Four identical rings, stacked on one another, form the barrel of an upright water pump. Each houses one impeller and the guide above it. The lower joint face is the datum.

- Below: a 106 mm bore, and a 106 × 2 O-ring in a recess 111.4 mm across and 1.55 mm deep.
- Above, at 24 mm: offer the next ring the same joint. Its spigot reaches 4 mm down.
- Impeller: 92 mm across, its open vane tips turning 1 mm below the datum. They need a flat face 0.5 mm beneath them, with a 42 mm inlet.
- Guide: noses reaching 105.7 mm across rest at 10 mm. One has a 5 mm peg, 2 mm long, at radius 50.35 mm, to stop rotation. Water rises outside its 92 mm disc.
- Tie rods pass outside, clear of radius 63 mm.
- Tap water, deionised water or 15% glycol at up to 6 bar.
- 8,000 a year.

Since the rings stack, the top and bottom of each must fit one another. A spigot 105.9 mm across enters the 106 mm bore below and centres the ring. The joint faces meet metal to metal outside the O-ring, so its squeeze cannot alter the 24 mm pitch on which the impeller gaps depend.

The floor is 2.5 mm thick and lies inside the spigot. Its upper side is the running face, 0.5 mm under the vane tips, and its 42 mm hole feeds the impeller.

Above it the chamber is 103 mm wide, which leaves 5.5 mm round the 92 mm guide disc for the water to rise. Where the bore steps out to 106 mm, a 1.5 mm ledge carries the guide's noses. A notch 2.5 mm deep, cut by a 6 mm mill, takes the peg.

The ring is 304 for the liquids, cast near to shape and then turned all over. Its thinnest outer wall, 4.3 mm beside the O-ring, carries 0.6 × 111.4 / 8.6 = 7.8 MPa.

The model, in CadQuery:

```python
"""Stage casing. The floor carries the impeller's eye; the guide rests on the ledge, with its peg in a notch."""

import cadquery as cq

STAGE_D = 120
STAGE_H = 24
REGISTER_D = 106
CHAMBER_D = 103
RING_RECESS = (111.4, 1.55)
SPIGOT = 4
STAGE_FLOOR = 2.5
LEDGE = 10
PEG_SEAT_D = 6
PEG_SEAT_R = 49.95
PEG_SEAT_DEPTH = 2.5
EYE_D = 42
CHAMBER_FILLET = 3

(d, deep), r = RING_RECESS, REGISTER_D / 2
spigot_r = r - 0.05
floor = STAGE_FLOOR - SPIGOT

casing = (
    cq.Workplane("XZ")
    .moveTo(EYE_D / 2, -SPIGOT)
    # The underside from inside out; the spigot centres it in the ring below.
    .lineTo(spigot_r - 0.5, -SPIGOT)
    .lineTo(spigot_r, 0.5 - SPIGOT)
    .lineTo(spigot_r, 0)
    .lineTo(STAGE_D / 2, 0)
    # The top from outside in: joint face, recess for a 106 x 2 O-ring, lead-in to the register.
    .lineTo(STAGE_D / 2, STAGE_H)
    .lineTo(d / 2, STAGE_H)
    .lineTo(d / 2, STAGE_H - deep)
    .lineTo(r + 0.3, STAGE_H - deep)
    .lineTo(r, STAGE_H - deep - 0.3)
    # Register, ledge and chamber
    .lineTo(r, LEDGE)
    .lineTo(CHAMBER_D / 2, LEDGE)
    .lineTo(CHAMBER_D / 2, floor + CHAMBER_FILLET)
    .tangentArcPoint((CHAMBER_D / 2 - CHAMBER_FILLET, floor), relative=False)
    .lineTo(EYE_D / 2, floor)
    .close()
    .revolve(360, (0, 0), (0, 1))
)

peg_seat = (
    cq.Workplane("XY", origin=(PEG_SEAT_R, 0, LEDGE))
    .circle(PEG_SEAT_D / 2)
    .extrude(-PEG_SEAT_DEPTH)
)

result = casing.cut(peg_seat)
```
